The elbow of a 20 kg robot arm houses two drives. Origin: elbow axis at the robot's mid-plane; x along the forearm, z up, y away from the lower arm.

- Elbow reducer: seat y −72, 160 mm pilot, twelve M8 on 175. Its 189 mm flange faces the lower arm, whose hub begins at y −121 and whose stop rib, within 98 mm radius, reaches y −100.
- Elbow motor: face y −22, 95 mm pilot, four M8 on 130.
- Forearm reducer: axis z 140, seat x 176, 118 mm pilot, eight M5 on 132. Its shaft seal, 150 × 12 mm, starts at x 236.
- Forearm motor: hangs from a bracket at z 222, two M5 at x 128, y ±47. A lid closes over it.
- Steel stop block: 86 mm wide, seat y −100, two M12 at x −116, z ±30; about 28 kN on average.
- Connector plate: 68 mm square, y 84, centred at x 50, z 160.
- Cable clamps, one M4 each: on y 84 at x 4, z 150; on y 0 at x −120, z 30; on the belt room's floor, z 123, at x −6, y 10.
- Air outlet: on y 84, two M4 at x 41 and 59, z 201.

Peak elbow torque is 1,150 N m; the forearm tilts its reducer by 580 N m. 500 a year; coolant spatter.

Two crossing bores and a room for a belt drive make this a casting: A356, sand-cast, parted on the mid-plane with two cores, heat-treated to T6 and machined from five sides.

The elbow reducer's pilot and the motor's pilot are both bored from the lower arm's side, in one clamping, so motor shaft and reducer share an axis. The forearm reducer's pilot and its seal seat are likewise bored together from the front.

The side walls round the belt room are 8 mm or more. The top is open at z 222, so the forearm motor drops in on its bracket, and one milled face serves both bracket and lid.

The 580 N m of tilt pulls the most loaded of the eight M5 screws with 4 × 580 / (8 × 0.132) = 2.2 kN.

The stop block sits in a notch 17 mm deep at the back of the collar. The notch's flanks take the blow, so the two M12 only hold the block in place.

The model, in FreeCAD:

```python
"""Elbow housing. J3 is the elbow axis, J4 the forearm's."""

import math
import FreeCAD as App
import Part
from FreeCAD import Vector


def ring(circle, count, first=0.0):
    """Points evenly spaced on a bolt circle."""
    turns = [math.radians(first + 360 * k / count) for k in range(count)]
    return tuple((circle / 2 * math.cos(t), circle / 2 * math.sin(t)) for t in turns)


def grid(us, vs):
    return tuple((u, v) for u in us for v in vs)


RISE = 140                       # elbow to the forearm line
CENTRE = ((0, 0),)
ZERO_D = 6                       # an H7 hole on each side of a joint; at the joint's zero the two line up for a two-pin gauge
DRAFT, STOCK = 1.2, 3            # sand castings: draft and machining stock
LEAD_IN = 0.5
GLAND_DEEP, GLAND_WIDE = 2, 3.3  # O-rings under flanges: squeezed 20%, the gland 74% full
CASE_GAP = 2.4
PITCH = {3: 0.5, 4: 0.7, 5: 0.8, 6: 1, 8: 1.25, 10: 1.5, 12: 1.75, 16: 1.5}      # coarse threads, but M16 fine


class Motor:
    """AC servo with brake and encoder: flange face at z = 0, shaft toward +z."""

    def __init__(self, pilot, circle):
        self.pilot = pilot
        self.circle = circle


class Reducer:
    """Reducer unit: the case flange bears at z = 0."""

    def __init__(self, pilot, rear, case_points):
        self.pilot = pilot
        self.rear = rear
        self.case_points = case_points


J3_MOTOR = Motor(95, 130)
J3_UNIT = Reducer(160, 20, ring(175, 12, 15))
J4_UNIT = Reducer(118, 10, ring(132, 8, 22.5))
J3_PLUGS = ring(134, 2)
J3_STOP_BAR = (104, 128, 43)
J3_STOP_SEAT = -100
J3_STOP_SCREWS = grid((116,), (-30, 30))
J3_STOP_PAD, COLLAR_BORE = (131, 63), 198                      # pad: its back and half height
ELBOW_HALF, NECK_HALF, ELBOW_BACK, ELBOW_STEP, ELBOW_LOW, ELBOW_TOP = 86, 76, -46, 105, 72, 222
COLLAR = ((111, 98), (106, 117))                               # radius and end of each step
BARREL_R, BARREL_START, BARREL_END, MOUTH_R, MOUTH_END = 86, 187, 250, 83, 262
LID_BACK = -26
LID_FRONT = 190
LID_SCREWS, LID_EAR = ((141, -76), (141, 76), (-38, 0)), 10
ELBOW_BOSS = ((146, 66),)
J3_SEAT, J3_MOTOR_Y, ELBOW_WALL = -72, -22, 7
J4_SEAT, J4_BORE, J4_SEAL, J4_SEAL_SEAT = 176, 144, (120, 150, 12), 236
J4_MOTOR_X = 122
J4_BRACKET_T = 12
J4_BRACKET_SCREWS = grid((J4_MOTOR_X + J4_BRACKET_T / 2,), (-47, 47))
HATCH = (-22, 161, 39)                                         # under the lid: from, to, half width
JUNCTION_AT = (50, 160)
JUNCTION_SEAT = 84
JUNCTION_WAY = 46
JUNCTION_SCREWS = grid((-28, 28), (-28, 28))
ELBOW_CLAMP_AT = (4, 150)
LOOP_CLAMP_AT, J4_CLAMP_AT, J4_CLAMP_Z = (-120, 30), (-6, 10), 123      # screws of the clamps on the far face of the stop's pad (x, z) and on the housing's floor (x, y)
J3_ZERO_Y = -86
J4_ZERO_X = 226
BARREL_LUG, BARREL_LUG_SCREWS = (214, 246, 14, RISE + BARREL_R + 12), grid((222, 238), (0,))      # lug: from, to, half width, top
OUTLET_AT = (50, 208)
OUTLET_SCREWS = grid((-9, 9), (7,))


def way(side):
    axis = {"X": Vector(1, 0, 0), "Y": Vector(0, 1, 0), "Z": Vector(0, 0, 1)}[side[1]]
    return axis * float(side[0] + "1")


def spot(side, level, point):
    """The point at that coordinate on the axis of side. The other two are (x, y), (x, z) or (y, z)."""
    u, v = point
    return {"Z": Vector(u, v, level), "Y": Vector(u, level, v), "X": Vector(level, u, v)}[side[1]]


def outline(points, side="+Z", level=0.0):
    """A closed wire through corners (u, v) or (u, v, radius)."""
    corners = []
    for before, here, after in zip(points[-1:] + points[:-1], points, points[1:] + points[:1]):
        p = spot(side, level, here[:2])
        radius = here[2] if len(here) > 2 else 0
        if not radius:
            corners.append((p, p, p))
            continue
        a = (spot(side, level, before[:2]) - p).normalize()
        b = (spot(side, level, after[:2]) - p).normalize()
        half = a.getAngle(b) / 2
        run = radius / math.tan(half)
        corners.append((p + a * run, p + (a + b).normalize() * (radius / math.sin(half) - radius), p + b * run))
    edges = []
    for (start, middle, end), following in zip(corners, corners[1:] + corners[:1]):
        if (end - start).Length > 1e-6:
            edges.append(Part.Arc(start, middle, end).toShape())
        if (following[0] - end).Length > 1e-6:
            edges.append(Part.LineSegment(end, following[0]).toShape())
    return Part.Wire(edges)


def narrowed(points, by):
    """The corners of an outline whose sides have all moved inward."""
    area = sum(p[0] * q[1] - q[0] * p[1] for p, q in zip(points, points[1:] + points[:1]))
    up = Vector(0, 0, math.copysign(1, area))
    corners = []
    for before, here, after in zip(points[-1:] + points[:-1], points, points[1:] + points[:1]):
        p = Vector(here[0], here[1], 0)
        a = (p - Vector(before[0], before[1], 0)).normalize()
        b = (Vector(after[0], after[1], 0) - p).normalize()
        m, n = up.cross(a), up.cross(b)
        p = p + (m + n) * (by / (1 + m.dot(n)))
        radius = here[2] if len(here) > 2 else 0
        if radius:
            radius -= math.copysign(by, a.cross(b).dot(up))      # a hollow corner grows
        corners.append((p.x, p.y, radius))
    return corners


def box(u0, u1, v0, v1, radius=0):
    return [(u0, v0, radius), (u1, v0, radius), (u1, v1, radius), (u0, v1, radius)]


def oblong(width, height, radius=0, at=(0, 0)):
    return box(at[0] - width / 2, at[0] + width / 2, at[1] - height / 2, at[1] + height / 2, radius)


def prism(points, side, start, end, draft=0.0):
    """An outline extruded from one coordinate to another; it narrows by draft on its way."""
    foot = outline(points, side, start)
    if not draft:
        return Part.Face(foot).extrude(way("+" + side[1]) * (end - start))
    inset = abs(end - start) * math.tan(math.radians(draft))
    return Part.makeLoft([foot, outline(narrowed(points, inset), side, end)], True, True)


def peg(diameter, side, start, end, at, draft):
    """A round peg from one coordinate to another; it narrows by draft on its way."""
    radius, length = diameter / 2, abs(end - start)
    return Part.makeCone(radius, radius - length * math.tan(math.radians(draft)), length,
                         spot(side, start, at), way("+" + side[1]) * (end - start))


def spun(points, side="+Z", at=(0, 0), level=0.0):
    """A section of (radius, coordinate) corners revolved about that axis; the coordinate runs from level toward side."""
    solid = Part.Face(outline(points, "+Y")).revolve(Vector(0, 0, 0), Vector(0, 0, 1), 360)
    z = way(side)
    x = Vector(0, 1, 0) if side[1] == "X" else Vector(1, 0, 0)
    solid.Placement = App.Placement(spot(side, level, at), App.Rotation(x, z.cross(x), z, "ZXY"))
    return solid


class Cut:
    """A machined feature, entered from side at level. kind: face and slot (size: width, height, radius),
    seat, fit (a finished seat with a lead-in), lead-in, drill, ream, tap (size: diameter). point: the drill's angle."""

    def __init__(self, name, kind, side, level, depth, size, points=CENTRE, point=140):
        self.name = name
        self.kind = kind
        self.side = side
        self.level = level
        self.depth = depth
        self.size = size
        self.points = points
        self.point = point

    def tools(self):
        if self.kind in ("face", "slot"):
            floor = self.level - self.depth * float(self.side[0] + "1")
            return [prism(oblong(*self.size, at=p), self.side, self.level, floor) for p in self.points]
        r, deep = self.size / 2, -self.depth
        tip = 1 / math.tan(math.radians(self.point / 2))
        if self.kind == "tap":
            core, drilled = r - PITCH[self.size] / 2, deep - 3 * PITCH[self.size]
            line = [(r, 0), (r, deep), (core, deep), (core, drilled), (0, drilled - core * tip)]
        elif self.kind == "ream":
            line = [(r, 0), (r, deep), (r - 0.1, deep), (r - 0.1, deep - 1), (0, deep - 1 - (r - 0.1) * tip)]
        else:
            line = {"seat": [(r, 0), (r, deep), (0, deep)], "drill": [(r, 0), (r, deep), (0, deep - r * tip)],
                    "fit": [(r + LEAD_IN, 0), (r, -LEAD_IN), (r, deep), (0, deep)],
                    "lead-in": [(r + LEAD_IN, 0), (r - LEAD_IN, -2 * LEAD_IN), (0, -2 * LEAD_IN)]}[self.kind]
        return [spun([(0, 0)] + line, self.side, p, self.level) for p in self.points]


def gland(name, side, level, d, points=CENTRE):
    """The step for an O-ring round a spigot of that diameter."""
    return Cut(name, "seat", side, level, GLAND_DEEP, round(d + 2 * GLAND_WIDE, 1), points)


def zero_hole(axis, side, level, depth, points):
    return Cut(axis + " zero hole", "ream", side, level, depth, ZERO_D, points)


def moved(points, by):
    return tuple((u + by[0], v + by[1]) for u, v in points)


def soften(solid, radius, *ends):
    """The solid with the edges that lie at those y coordinates rounded."""
    edges = [e for e in solid.Edges if any(abs(e.CenterOfMass.y - y) < 1e-4 for y in ends)]
    return solid.makeFillet(radius, edges)


def joined(pieces):
    """The pieces fused into one body."""
    body = pieces[0]
    for piece in pieces[1:]:
        body = body.fuse(piece).removeSplitter()
    return body


ON_J4 = ((0, RISE),)


def elbow_housing_skin():
    top, back = ELBOW_TOP + STOCK + 1, ELBOW_BACK
    (r1, y1), (r2, y2) = COLLAR
    skin = []
    for sign in (-1, 1):
        rear = [(back, ELBOW_LOW, 10), (ELBOW_STEP + 4, ELBOW_LOW, 10), (ELBOW_STEP + 4, top + 4, 8), (LID_BACK - 2, top + 4, 8), (back, 190, 30)]
        end = sign * ELBOW_HALF
        skin.append(soften(prism(rear, "+Y", 0, end, DRAFT), 7, end))
        neck = [(90, ELBOW_LOW + 0.5, 8), (LID_FRONT + 2, ELBOW_LOW + 0.5, 8), (LID_FRONT + 2, top + 4, 8), (90, top + 4, 8)]
        end = sign * NECK_HALF
        skin.append(soften(prism(neck, "+Y", 0, end, DRAFT), 6, end))
        skin.append(prism(oblong(26, 30, 8, (LID_SCREWS[0][0], top - 13)), "+Y", 0, sign * (NECK_HALF + LID_EAR), DRAFT))
        end = sign * (NECK_HALF + 5)
        skin.append(soften(prism(box(LID_SCREWS[0][0] - 17, LID_SCREWS[0][0] + 17, ELBOW_LOW + 16, top + 3, 12), "+Y", 0, end, DRAFT), 6, end))
        skin.append(prism(box(LID_SCREWS[2][0] - LID_EAR, -20, 186, top, 4), "+Y", 0, sign * 13, DRAFT))
    # lobe round J3, with its web to the barrel, and the collar toward the lower arm
    web = [(-88, 62), (-84, 92, 20), (-43, 142), (ELBOW_STEP, 142), (ELBOW_STEP, 62)]
    skin.append(prism(web, "+Y", 0, -ELBOW_HALF + 2, DRAFT))
    lobe = [(40, -30, 20), (88, -72, 20), (152, -4, 110), (244, 50, 20), (244, 130, 20), (40, 130, 20)]
    skin.append(soften(prism(lobe, "+Y", 0, -NECK_HALF + 4, 9), 5, -NECK_HALF + 4))
    skin.append(spun([(0, 0), (r1 + 2, 0), (r1, -y1, 3), (r2, -y1), (r2 - 0.5, -y2, 3), (0, -y2)], "+Y"))
    skin.append(prism(box(-J3_STOP_PAD[0], -70, -J3_STOP_PAD[1], J3_STOP_PAD[1], 8), "+Y", 0, -y2, DRAFT))
    skin.append(spun([(0, J4_SEAT - 15), (BARREL_R - 16, J4_SEAT - 15), (BARREL_R - 6, J4_SEAT - 5, 10), (BARREL_R, BARREL_START, 8),
                      (BARREL_R - 1, BARREL_END - 2, 2), (MOUTH_R - 3, BARREL_END - 1), (MOUTH_R, BARREL_END + 2, 1),
                      (MOUTH_R, MOUTH_END + STOCK + 1), (0, MOUTH_END + STOCK + 1)], "+X", ON_J4[0]))
    for end in (-BARREL_LUG[2], BARREL_LUG[2]):
        skin.append(prism(box(*BARREL_LUG[:2], RISE + 70, BARREL_LUG[3], 4), "+Y", 0, end, DRAFT))
    skin.append(peg(26, "+Y", -40, -NECK_HALF - 6, ELBOW_BOSS[0], 2))
    return joined(skin)


def elbow_housing_room():
    """The room for the J4 drive."""
    half, floor = NECK_HALF - ELBOW_WALL - 1, 94
    rear = box(ELBOW_BACK + 14, ELBOW_STEP - 6, floor + 24, ELBOW_TOP - 13, 10)
    front = [(60, floor + 25, 8), (92, 80, 12), (J4_SEAT - 16, 80, 8), (J4_SEAT - 16, ELBOW_TOP - 16, 8), (60, ELBOW_TOP - 16, 8)]
    low, high = -ELBOW_HALF + ELBOW_WALL + 1, ELBOW_HALF - ELBOW_WALL - 3
    room = joined([
        soften(prism(rear, "+Y", low, high), 4, low, high),
        soften(prism(front, "+Y", -half + 6, half), 4, -half + 6, half),
        prism(box(HATCH[0], HATCH[1], -HATCH[2], HATCH[2], 10), "+Z", 170, ELBOW_TOP + 12),
    ])
    room = room.cut(peg(22, "+Z", floor + 20, J4_CLAMP_Z, J4_CLAMP_AT, 5))
    barrel = spun([(0, J4_SEAT - 30), (J4_UNIT.pilot / 2 - STOCK, J4_SEAT - 30), (J4_UNIT.pilot / 2 - STOCK, J4_SEAT + STOCK), (J4_BORE / 2 - STOCK, J4_SEAT + STOCK),
                   (J4_BORE / 2 - STOCK, MOUTH_END + 10), (0, MOUTH_END + 10)], "+X", ON_J4[0])
    return joined([room, barrel])


def elbow_housing_bore():
    """The cored way along J3: reducer on the near side, motor on the far side, and a pocket in the web."""
    floor = J3_SEAT + J3_UNIT.rear
    bore = spun([(0, -COLLAR[1][1] - 1), (COLLAR_BORE / 2 - STOCK, -COLLAR[1][1] - 1), (COLLAR_BORE / 2 - STOCK, J3_SEAT - STOCK), (J3_UNIT.pilot / 2 - STOCK, J3_SEAT - STOCK),
                 (J3_UNIT.pilot / 2 - STOCK, floor - 1, 3), (J3_MOTOR.pilot / 2 - STOCK, floor, 3), (J3_MOTOR.pilot / 2 - STOCK, J3_MOTOR_Y + STOCK),
                 (101, J3_MOTOR_Y + STOCK, 5), (104, ELBOW_HALF + 2), (0, ELBOW_HALF + 2)], "+Y")
    pocket = prism([(88, -14, 8), (132, 24, 30), (168, 48, 6), (164, 68, 6), (64, 68, 6)], "+Y", 0, J3_MOTOR_Y - 16, 2)
    return joined([bore, soften(pocket, 3, J3_MOTOR_Y - 16)])


ELBOW_CLAMPS = tuple(p for p in J3_UNIT.case_points if -30 > p[1] > -70 or p[1] < -80)       # drilled through, for the fixture's screws
ELBOW_HOUSING_CUTS = [
    Cut("Clamping holes", "drill", "+Y", J3_MOTOR_Y + STOCK, J3_MOTOR_Y + 2 * STOCK + 1 - J3_SEAT, 6.75, ELBOW_CLAMPS),
    Cut("J3 case seat", "seat", "-Y", -COLLAR[1][1], J3_SEAT + COLLAR[1][1], COLLAR_BORE),
    Cut("J3 case pilot", "fit", "-Y", J3_SEAT, J3_UNIT.rear + CASE_GAP, J3_UNIT.pilot),
    Cut("J3 motor pilot", "fit", "-Y", J3_SEAT + J3_UNIT.rear + CASE_GAP, J3_MOTOR_Y + 1 - J3_SEAT - J3_UNIT.rear - CASE_GAP, J3_MOTOR.pilot),
    Cut("J3 case screws", "tap", "-Y", J3_SEAT, 20, 8, J3_UNIT.case_points),
    Cut("Stop notch", "slot", "-Y", -COLLAR[1][1], J3_STOP_SEAT + COLLAR[1][1], (68, 2 * J3_STOP_BAR[2], 11), ((-110, 0),)),
    Cut("Stop screws", "tap", "-Y", J3_STOP_SEAT, 30, 12, tuple((-u, v) for u, v in J3_STOP_SCREWS)),
    Cut("Accessory boss", "seat", "-Y", -NECK_HALF - 7, 3, 28, ELBOW_BOSS),
    Cut("Accessory thread", "tap", "-Y", -NECK_HALF - 4, 12, 10, ELBOW_BOSS),
    Cut("J3 motor seat", "seat", "+Y", J3_MOTOR_Y + STOCK + 0.5, STOCK + 0.5, 154),
    gland("J3 motor gland", "+Y", J3_MOTOR_Y, J3_MOTOR.pilot),
    Cut("J3 motor lead-in", "lead-in", "+Y", J3_MOTOR_Y - GLAND_DEEP, 6, J3_MOTOR.pilot),
    Cut("J3 motor screws", "tap", "+Y", J3_MOTOR_Y, 17, 8, ring(J3_MOTOR.circle, 4, 45)),
    Cut("J3 grease ways", "drill", "+Y", J3_MOTOR_Y, 30, 5, J3_PLUGS),
    Cut("J3 grease plugs", "tap", "+Y", J3_MOTOR_Y, 10, 6, J3_PLUGS),
    Cut("Mouth", "face", "+X", MOUTH_END + 5, 5, (170, 170), ON_J4),
    Cut("J4 seal seat", "fit", "+X", MOUTH_END, MOUTH_END - J4_SEAL_SEAT, J4_SEAL[1], ON_J4),
    Cut("J4 reducer bore", "seat", "+X", J4_SEAL_SEAT, J4_SEAL_SEAT - J4_SEAT, J4_BORE, ON_J4),
    Cut("J4 case pilot", "fit", "+X", J4_SEAT, 24, J4_UNIT.pilot, ON_J4),
    Cut("J4 case screws", "tap", "+X", J4_SEAT, 11.5, 5, moved(J4_UNIT.case_points, ON_J4[0])),
    Cut("Lid face", "slot", "+Z", ELBOW_TOP + 9, 9, (272, 200, 11), ((LID_FRONT + 4 - 136, 0),)),
    Cut("Lid screws", "tap", "+Z", ELBOW_TOP, 14, 6, LID_SCREWS),
    Cut("J4 bracket screws", "tap", "+Z", ELBOW_TOP, 12, 5, J4_BRACKET_SCREWS),
    zero_hole("J3", "-X", -J3_STOP_PAD[0], 10, ((J3_ZERO_Y, 0),)),
    Cut("Loop clamp screw", "tap", "+Y", 0, 10, 4, (LOOP_CLAMP_AT,)),
    Cut("J4 clamp screw", "tap", "+Z", J4_CLAMP_Z, 10, 4, (J4_CLAMP_AT,)),
    Cut("Lug screws", "tap", "+Z", BARREL_LUG[3], 10, 5, BARREL_LUG_SCREWS),
    Cut("J4 vent", "tap", "-Y", -BARREL_R, BARREL_R - J4_BORE / 2 + 3, 8, ((J4_ZERO_X, RISE),)),
    zero_hole("J4", "+Y", BARREL_R, 7, ((J4_ZERO_X, RISE),)),
    Cut("Junction seat", "slot", "+Y", ELBOW_HALF, ELBOW_HALF - JUNCTION_SEAT, (126, 106, 7), moved((JUNCTION_AT,), (-21, 15))),
    Cut("Junction way", "slot", "+Y", JUNCTION_SEAT, 9, (JUNCTION_WAY, JUNCTION_WAY, 7), (JUNCTION_AT,)),
    Cut("Clamp screw", "tap", "+Y", JUNCTION_SEAT, 10, 4, (ELBOW_CLAMP_AT,)),
    Cut("Junction screws", "tap", "+Y", JUNCTION_SEAT, 10, 4, moved(JUNCTION_SCREWS, JUNCTION_AT)),
    Cut("Air outlet screws", "tap", "+Y", JUNCTION_SEAT, 10, 4, tuple((OUTLET_AT[0] + u, OUTLET_AT[1] - v) for u, v in OUTLET_SCREWS)),
]

housing = elbow_housing_skin()
housing = housing.cut(elbow_housing_room())
housing = housing.cut(elbow_housing_bore()).removeSplitter()
housing = housing.cut([tool for cut in ELBOW_HOUSING_CUTS for tool in cut.tools()])

result = housing.removeSplitter()
Part.show(result)
```
